A bed actuator stops itself by means of this tube. At each end of the stroke the drive nut drags it 2.5 mm and it works a switch; 2.5 mm further on it meets a hard stop. About 90 mm of its front stands outside the housing, where it is wiped and dripped on.

Measured from the front end:
- A bush with an M28x1 thread, 14 mm long, closes the mouth.
- The nut, 26.7 mm across, goes in from the rear with its rod. Its 45° heel must then be stopped at 235 mm.
- Snap rings for a 30 mm shaft, 1.5 mm thick with a 29 mm seat, sit at 132.5, 166 and 199.5 mm and cage two springs.
- The housing guides the tube in 30.4 mm bores.
- Two switch levers need a 45° cone that falls 3 mm from the 30 mm outside, starting at 235.6 mm.

Switching takes 385 N. With a failed switch, the nut can press rearward with 8.3 kN against the last ring. Yearly need: 50,000.

One rolled rim does two jobs here. Turned in at 45°, its inside stops the nut's heel and its outside is the cone for the switch levers. It can only be rolled once the nut is in, because it closes the rear to about 22 mm.

The stock is 30 x 1.5 mm tube in S235, which is soft enough to roll. Its 27 mm bore leaves the nut 0.15 mm a side. The ends, the front thread and the three ring grooves are turned, and black paint protects the exposed length.

The grooves are 1.6 mm wide and 0.5 mm deep, which leaves 1 mm of wall. In the failed-switch case that section sees 8,300 N / 88 mm² = 94 MPa, and the groove's shoulder 8,300 / 46 = 180 MPa, still under the steel's 235 MPa yield. Whether the rim itself holds 8.3 kN is to be tested. The thread runs 16 mm deep, so the bush's 14 mm screws fully home.

The model, in CadQuery:

```python
"""Guide tube. Its rear rim is rolled in once rod and nut are inside."""

from math import radians, sin, tan
import cadquery as cq

STROKE = 200
TRIP = 2.5
FREE_TRAVEL = STROKE - 2 * TRIP
MOUTH_PLAY, MOUTH_L = 0.2, 1.2  # plain lead-in of the tube's thread
TUBE_X = -101
TUBE_D = 30
TUBE_WALL = 1.5
TUBE_THREAD = 28
GUIDE_L = 27
GUIDE_THREAD_L = 14
NUT_L = 13.5
NUT_TAIL_D = 22
WASHER_T = 2
ROD_END = TUBE_X + GUIDE_L + FREE_TRAVEL
NUT_X = ROD_END + WASHER_T
RIM_DROP = 3
RIM_R = 2.5
RIM_X = NUT_X + NUT_L - (TUBE_D - NUT_TAIL_D) / 2 + TUBE_WALL
SPRING_L = 29
ABUTMENT_T = 1.5
RING_X = 65
RING_T = 1.5
RING_D = 33.6
RING_SEAT_D = 29
RING_GROOVE_W = 1.6
RING_PITCH = SPRING_L + 2 * ABUTMENT_T + RING_T
RINGS_X = [RING_X + k * RING_PITCH for k in (-1, 0, 1)]


def threaded_tube(d, wall, length, thread, depth):
    """A tube from z = 0 with a fine thread inside its front end."""
    return (
        ring(d - 2 * wall, d, length)
        .faces("<Z")
        .workplane(origin=(0, 0, 0))
        .cboreHole(thread, thread + MOUTH_PLAY, MOUTH_L, depth)
    )


def guide_tube_blank(length):
    tube = threaded_tube(TUBE_D, TUBE_WALL, length, TUBE_THREAD, GUIDE_THREAD_L + 2)
    for x in RINGS_X:
        groove = ring(RING_SEAT_D, RING_D, RING_GROOVE_W)
        tube = tube.cut(groove.translate((0, 0, x - TUBE_X - RING_GROOVE_W / 2)))
    return tube


def ring(inside, outside, length):
    return cq.Workplane("XY").circle(outside / 2).circle(inside / 2).extrude(length)


r, knee, slant = TUBE_D / 2, TUBE_WALL * tan(radians(45 / 2)), TUBE_WALL * sin(radians(45))
rim = (
    cq.Sketch()
    .polygon([
        (r - TUBE_WALL, -RIM_R),
        (r, -RIM_R),
        (r, knee),
        (r - RIM_DROP, knee + RIM_DROP),
        (r - RIM_DROP - slant, knee + RIM_DROP - slant),
        (r - TUBE_WALL, 0),
        (r - TUBE_WALL, -RIM_R),
    ])
    .vertices(cq.selectors.NearestToPointSelector((r, knee, 0)))
    .fillet(RIM_R)
    .reset()
    .vertices(cq.selectors.NearestToPointSelector((r - TUBE_WALL, 0, 0)))
    .fillet(RIM_R - TUBE_WALL)
    .reset()
)
rolled_rim = (
    cq.Workplane("XZ", origin=(0, 0, RIM_X - TUBE_X))
    .placeSketch(rim)
    .revolve(360, (0, 0, 0), (0, 1, 0))
)

result = guide_tube_blank(RIM_X - TUBE_X - RIM_R).union(rolled_rim)
```
